This is the last long link of a welding robot; it carries the wrist and its two motors. Origin: the wrist's cross axis (y) on the forearm's centreline (x forward, z up).

- Root, x = -476: 160 mm face, 66 mm recess, six M8 on 96, a 6 mm pin 70 below centre.
- Centre: 27 mm cable way, and a 30 mm liner seat reaching to x = -456.
- Wrist: 160 mm free between the sides, from x = -120 forward, except at the reducer's seat.
- Side -y: reducer, 90 mm body, seat at y = -66, twelve M3 on 83.
- Side +y: bearing cartridge, 72 mm, seat at y = 87.5, six M4 on 84.
- Motors: 60 mm square, about 145 long with plugs, crosswise at z = 58; x = -345 drives on -y, x = -276 on +y. Their 96 x 62 plates sit at y = ±81.
- Motor leads: four, 6 mm thick, come through 13.5 mm holes in the face that the root bolts to, on 96 at 40°, 80°, 100° and 140° from +y towards +z.
- Belts, 9 wide, run outside these plates to the cross axis, under removable covers.

At the root: 450 N·m bending, 200 N·m torsion. Spatter and dust. Keep it light. 300 a year.

The wrist must sit between two supports with a belt outside each, so the shape is a fork whose tines are shallow belt boxes. One A356 casting holds both bearing seats in line and keeps the weight down. Sand moulds suit 300 a year, with 3 mm left on machined faces.

Each tine is 22 mm deep overall, from y = 80 to 102. Its belt room is 16 mm deep, which leaves a 6 mm floor and a 6 mm rim for the cover's gasket. The +y motor's pad thins that floor to 2.8 mm in a narrow strip just in front of the motor box; the 6 x 22 mm rims, 83 mm apart, carry the load past it. At worst this tine takes half the bending, 225 N·m, and 200 / 0.15 x 0.225 = 300 N·m from the torsion: 525 / 0.083 = 6.3 kN in each rim, or 48 MPa, under a third of the yield of A356-T6. Behind x = -232 the tines join in a closed box that holds both motors, so the link is stiffest near the root.

A 65.96 mm spigot centres the root and the pin clocks it. The worst screw sees 4 x 450 / (6 x 0.096) = 3.1 kN, little for an M8. The screw seats are milled, four from below and two through the tines' floors; two 16 mm holes in the box's front let a driver reach the upper pair, and rubber plugs then keep the dust out.

Seats, motor pads and rims are milled from the two sides.

The part in CadQuery (millimetres):

```python
"""Forearm. Its x counts from a point 1036 behind the brief's origin, so x = 1036 here is x = 0 there; y and z are the same."""

import math
import cadquery as cq

FORE_LENGTH = 1036  # from this program's origin to J5, the wrist's cross axis
STOCK = 3  # machining allowance on castings
PITCH = {4: 0.7, 6: 1}
DRILL_POINT, JIG_POINT = 0.182, 0.3  # height of a 140 and a 118 degree point per mm of diameter
LEAD = 0.8  # lead-in chamfer of the seats
CENTRE = [(0, 0)]


def along_y(x=0, z=0):
    """An axis across the robot. Its second coordinate runs down."""
    return cq.Plane((x, 0, z), (1, 0, 0), (0, 1, 0))


X, Y, Z = cq.Plane.named("YZ"), along_y(), cq.Plane.named("XY")
XZ = cq.Plane.named("XZ")


def polar(r, angle):
    return r * math.cos(math.radians(angle)), r * math.sin(math.radians(angle))


def circle_of(count, diameter, start=0):
    return [polar(diameter / 2, start + 360 * k / count) for k in range(count)]


def grid(us, vs):
    return [(u, v) for u in us for v in vs]


def side_on(points):
    """(x, z) points as coordinates of the axis Y."""
    return [(x, -z) for x, z in points]


def rounded(points):
    """A face through corners (u, v) or (u, v, radius)."""
    corners, turns = [cq.Vector(p[0], p[1], 0) for p in points], []
    for k, p in enumerate(points):
        here = corners[k]
        r = p[2] if len(p) > 2 else 0
        if not r:
            turns.append([here])
            continue
        a = (corners[k - 1] - here).normalized()
        b = (corners[(k + 1) % len(points)] - here).normalized()
        half = a.getAngle(b) / 2
        turns.append([
            here + a * (r / math.tan(half)),
            here + (a + b).normalized() * (r / math.sin(half) - r),
            here + b * (r / math.tan(half)),
        ])
    return joined(turns)


def wrap(circles, inset=0):
    """A face whose edge runs anticlockwise round circles (u, v, radius); a negative radius is a hollow."""
    circles, normals, turns = [(cq.Vector(u, v, 0), r - inset) for u, v, r in circles], [], []
    for (a, ra), (b, rb) in zip(circles, circles[1:] + circles[:1]):
        way = b - a
        normals.append(math.degrees(math.atan2(way.y, way.x) - math.acos((ra - rb) / way.Length)))
    for k, (c, r) in enumerate(circles):
        first = normals[k - 1]
        sweep = (normals[k] - first) % 360 - 360 * (r < 0)
        turns.append([c + cq.Vector(*polar(r, first + sweep * t), 0) for t in (0, 0.5, 1)])
    return joined(turns)


def joined(turns):
    edges = []
    for turn, following in zip(turns, turns[1:] + turns[:1]):
        if len(turn) == 3:
            edges.append(cq.Edge.makeThreePointArc(*turn))
        if (turn[-1] - following[0]).Length > 1e-6:
            edges.append(cq.Edge.makeLine(turn[-1], following[0]))
    return cq.Face.makeFromWires(cq.Wire.assembleEdges(edges))


def oblong(u0, v0, u1, v1, r=0):
    return rounded([(u0, v0, r), (u1, v0, r), (u1, v1, r), (u0, v1, r)])


def disc(d, u=0, v=0):
    return cq.Face.makeFromWires(cq.Wire.makeCircle(d / 2, cq.Vector(u, v, 0), cq.Vector(0, 0, 1)))


def slab(axis, face, a, b):
    """Extrudes a face along an axis from level a to level b."""
    solid = cq.Solid.extrudeLinear(face, cq.Vector(0, 0, b - a))
    return solid.moved(cq.Location(axis) * cq.Location(cq.Vector(0, 0, a)))


def across(face, a, b):
    """Extrudes a face drawn in x and z from y = a to y = b."""
    return slab(XZ, face, -a, -b)


def rod(axis, d, a, b, at=CENTRE):
    """Round bosses or bores along an axis from a to b."""
    return cq.Workplane(axis).workplane(offset=a).pushPoints(at).circle(d / 2).extrude(b - a)


def spin(axis, profile):
    """Revolves a profile of (radius, level[, corner radius]) about an axis."""
    face = rounded(profile).moved(cq.Location(XZ))
    return cq.Solid.revolve(face, 360, cq.Vector(0, 0, 0), cq.Vector(0, 0, 1)).moved(cq.Location(axis))


def bore(axis, d, mouth, floor, fit=False, spigot=0):
    """A machined round from level mouth to level floor. spigot: left standing; fit: a seat, with its lead-in."""
    r, up, inner = d / 2, math.copysign(1, mouth - floor), spigot / 2
    rim = [(r, mouth - up * LEAD), (r + LEAD, mouth)] if fit else [(r, mouth)]
    return spin(axis, [(inner, floor), (r, floor), *rim, (inner, mouth)])


def flat(axis, area, mouth, floor, r=10):
    """A milled rectangle (u0, v0, u1, v1) with the cutter's radius in its corners."""
    return slab(axis, oblong(*area, r), floor, mouth)


def holes(axis, at, d, mouth, floor, kind="drill", blind=False, point=DRILL_POINT):
    """kind: drill, tap or ream. Blind ones end in the drill's point."""
    up, pilot, end = math.copysign(1, mouth - floor), d, floor
    profile = [(0, mouth), (d / 2, mouth)]
    if blind and kind == "tap":
        pilot, end = round(d - PITCH[d], 2), floor - up * 2 * PITCH[d]
        profile += [(d / 2, floor), (pilot / 2, floor)]
    elif blind and kind == "ream":
        end = floor - up
    profile += [(pilot / 2, end), (0, end - up * pilot * point * blind)]
    hole = spin(Z, profile)
    return [hole.moved(cq.Location(axis) * cq.Location(cq.Vector(u, v, 0))) for u, v in at]


def tapped(axis, at, m, length, head, face):
    """Blind threads for cap screws: their heads bear at level head, and their thread begins at level face."""
    up = math.copysign(1, head - face)
    return holes(axis, at, m, face, head - up * (length + 2 * PITCH[m]), "tap", True)


GASKET_T = 1

J5 = along_y(FORE_LENGTH, 0)
LINER_D = 30
LINER_END = 580
J4_BORE = 27
ROOT_FACE = 560  # where the neck meets the forearm
ROOT_SCREWS_AT = circle_of(6, 96)
ROOT_SCREWS_HEAD = 592
TINE_RIM, TINE_FLOOR, TINE_INSIDE, MOTOR_PAD, MOTOR_PLATE_T = 102, 86, 80, 81, 5
J5_MOTOR_X, J6_MOTOR_X, WRIST_MOTOR_Z = 690.8, 760.2, 58  # for belts of 800 and 725
J5_CASE_FACE = -66
J5_CASE_D = 90
J5_OUTPUT_D = 70
CARTRIDGE_PAD = 87.5
CARTRIDGE_FACE = 88
CARTRIDGE_D = 72
PLATE_SCREWS_AT = grid((-39, 39), (-20, 20))
J5_MOTOR = cq.Plane((J5_MOTOR_X, -MOTOR_PAD, WRIST_MOTOR_Z), (1, 0, 0), (0, -1, 0))
J6_MOTOR = cq.Plane((J6_MOTOR_X, MOTOR_PAD, WRIST_MOTOR_Z), (1, 0, 0), (0, 1, 0))
ROOT_R = 80
TINE_R = 63
BOX_FRONT = 804
TINE = [(FORE_LENGTH, 0, TINE_R), (994, 163, -100), (786, 72, 30), (660, 86, 15), (598, 62, 14), (598, 28, 14), (762, -186, -200), (956, -68, -35)]
COVER_SCREWS_AT = [(1006, 57), (782, 95), (591.5, 65.5), (593, 22.5), (759, 20.5), (981.5, -35), (1091, -13)]
NEAR_COVER = cq.Plane((0, TINE_RIM + GASKET_T, 0), (1, 0, 0), (0, 1, 0))
FAR_COVER = cq.Plane((0, -TINE_RIM - GASKET_T, 0), (1, 0, 0), (0, -1, 0))
PLUG_WINDOWS = [(640, 706, 1), (746, 790, -1)]  # under the covers, behind each motor: from, to and side
ZERO_AXIS = cq.Plane((FORE_LENGTH, -63.5, 0), (0, 1, 0), (1, 0, 0))  # J5 with the flange down
BOX_PLUGS = [p for p in ROOT_SCREWS_AT if p[1] > 1]


def belt_room():
    """The room inside a tine's rim, with the screw bosses standing in it."""
    room = wrap(TINE, 6).cut(*[disc(11, *p) for p in COVER_SCREWS_AT])
    return max(room.Faces(), key=lambda f: f.Area())


def forearm_casting():
    room = belt_room()
    web = rounded([(566, -42), (625, -42, 120), (715, -27, 400), (800, -23, 400), (915, -26, 8), (915, 4, 8), (800, 22), (566, 22)])
    webs = (
        cq.Workplane(obj=across(web, -82, 82))
        .intersect(slab(Z, rounded([(570, 60), (596, 84), (930, 84), (930, -84), (596, -84), (570, -60)]), -50, 30))
        .cut(across(oblong(560, -50, 930, 30), -67, 67))
    )
    forearm = (
        cq.Workplane(obj=across(wrap(TINE), -TINE_RIM - STOCK, TINE_RIM + STOCK))
        .cut(slab(Z, rounded([(BOX_FRONT, -TINE_INSIDE, 14), (1200, -TINE_INSIDE), (1200, TINE_INSIDE), (BOX_FRONT, TINE_INSIDE, 14)]), -100, 120))
        .union(spin(X, [(0, ROOT_FACE - 4 - STOCK), (36, ROOT_FACE - 4 - STOCK), (36, ROOT_FACE - STOCK), (ROOT_R, ROOT_FACE - STOCK), (ROOT_R, 582, 8), (66, 589, 20), (0, 589)]))
        .union(webs)
        .union(spin(J5, [(0, -84), (TINE_R - 3, -84), (TINE_R - 3, -70, 2), (56, -68), (56, -59, 3), (0, -59)]))
        .cut(across(room, TINE_FLOOR, 120))
        .cut(across(room, -120, -TINE_FLOOR))
        .union(rod(J5, 98, 84, CARTRIDGE_FACE + STOCK))
        .cut(across(rounded([(592, 21, 5), (BOX_FRONT - 9, 21, 5), (BOX_FRONT - 9, 93, 8), (660, 94, 10), (592, 68, 5)]), -69, 69))  # motor box
        .union(rod(X, 18, 585, ROOT_SCREWS_HEAD + STOCK, at=ROOT_SCREWS_AT))
    )
    for x, side in ((J6_MOTOR_X, 1), (J5_MOTOR_X, -1)):
        forearm = forearm.cut(across(oblong(x - 33, WRIST_MOTOR_Z - 31.5, x + 33, WRIST_MOTOR_Z + 31.5, 4), side * 60, side * 95))
    for a, b, side in PLUG_WINDOWS:
        forearm = forearm.cut(across(oblong(a, WRIST_MOTOR_Z - 22, b, WRIST_MOTOR_Z + 22, 10), side * 60, side * 95))
    return (
        forearm
        .cut(rod(X, J4_BORE - 4, 540, 600))
        .cut(rod(X, 16, BOX_FRONT - 14, BOX_FRONT + 4, at=BOX_PLUGS))  # driver's way
        .cut(rod(J5, CARTRIDGE_D - 2 * STOCK, 70, 100))
        .cut(spin(J5, [(0, -100), (J5_CASE_D / 2 - STOCK, -100), (J5_CASE_D / 2 - STOCK, J5_CASE_FACE - STOCK), (33, J5_CASE_FACE - STOCK), (33, -50), (0, -50)]))
    )


FOREARM_CUTS = [
    bore(X, 2 * ROOT_R + 4, ROOT_FACE - 5 - STOCK, ROOT_FACE - 4),
    bore(X, 2 * ROOT_R + 4, ROOT_FACE - 4, ROOT_FACE, spigot=65.96),
    bore(X, LINER_D - 0.08, ROOT_FACE - 4, LINER_END, fit=True),
    bore(X, J4_BORE, LINER_END, 590),
    *holes(X, ROOT_SCREWS_AT, 9, ROOT_FACE, ROOT_SCREWS_HEAD),
    # diamond pin: reamed as far as the lands reach; the drill goes 0.2 past the tip
    *holes(X, [polar(70, 270)], 6, ROOT_FACE, ROOT_FACE + 8 - LEAD, "ream", True),
    *tapped(X, [(0, 23)], 6, 12, ROOT_FACE - 6, ROOT_FACE - 4),  # earth point
    *holes(X, [polar(48, a) for a in (40, 80, 100, 140)], 12, ROOT_FACE, ROOT_SCREWS_HEAD + 4),  # for the wrist motors' leads
    *holes(ZERO_AXIS, CENTRE, 4, 56 + 1, 56 - 6, "ream", True, JIG_POINT),  # for the pin of a setting gauge
    # seats for the root screws: four milled from below, two through the tines' floors
    flat(Z, (ROOT_SCREWS_HEAD, -65, ROOT_SCREWS_HEAD + 21, 65), -ROOT_R, 10),
    *[flat(Y, (ROOT_SCREWS_HEAD, -56.5, ROOT_SCREWS_HEAD + 17, -26.5), side * (TINE_FLOOR + 1), side * 14, 8) for side in (1, -1)],
    flat(Y, (570, -114, 1112, 76), TINE_RIM + STOCK + 1, TINE_RIM),
    bore(J5, 100, CARTRIDGE_FACE + STOCK + 1, CARTRIDGE_PAD),
    bore(J5, CARTRIDGE_D, CARTRIDGE_PAD, TINE_INSIDE - 1, fit=True),
    *holes(J5, circle_of(6, 84), 4, CARTRIDGE_PAD, TINE_INSIDE, "tap"),
    flat(J6_MOTOR, (-51, -32, 51, 32), TINE_RIM - MOTOR_PAD, 0, 6),
    *tapped(J6_MOTOR, PLATE_SCREWS_AT, 4, 12, MOTOR_PLATE_T, 0),
    *tapped(NEAR_COVER, side_on(COVER_SCREWS_AT), 4, 16, 6, -GASKET_T),
    flat(Y, (570, -114, 1112, 76), -TINE_RIM - STOCK - 1, -TINE_RIM),
    bore(J5, J5_CASE_D, -TINE_FLOOR, J5_CASE_FACE, fit=True),
    bore(J5, J5_OUTPUT_D + 2, J5_CASE_FACE, -57),
    *holes(J5, circle_of(12, 83, 15), 3, J5_CASE_FACE, -59, "tap"),
    flat(J5_MOTOR, (-51, -32, 51, 32), TINE_RIM - MOTOR_PAD, 0, 6),
    *tapped(J5_MOTOR, PLATE_SCREWS_AT, 4, 12, MOTOR_PLATE_T, 0),
    *tapped(FAR_COVER, COVER_SCREWS_AT, 4, 16, 6, -GASKET_T),
]

blank = forearm_casting()

result = cq.Workplane(obj=blank.val().cut(*FOREARM_CUTS).clean())
```
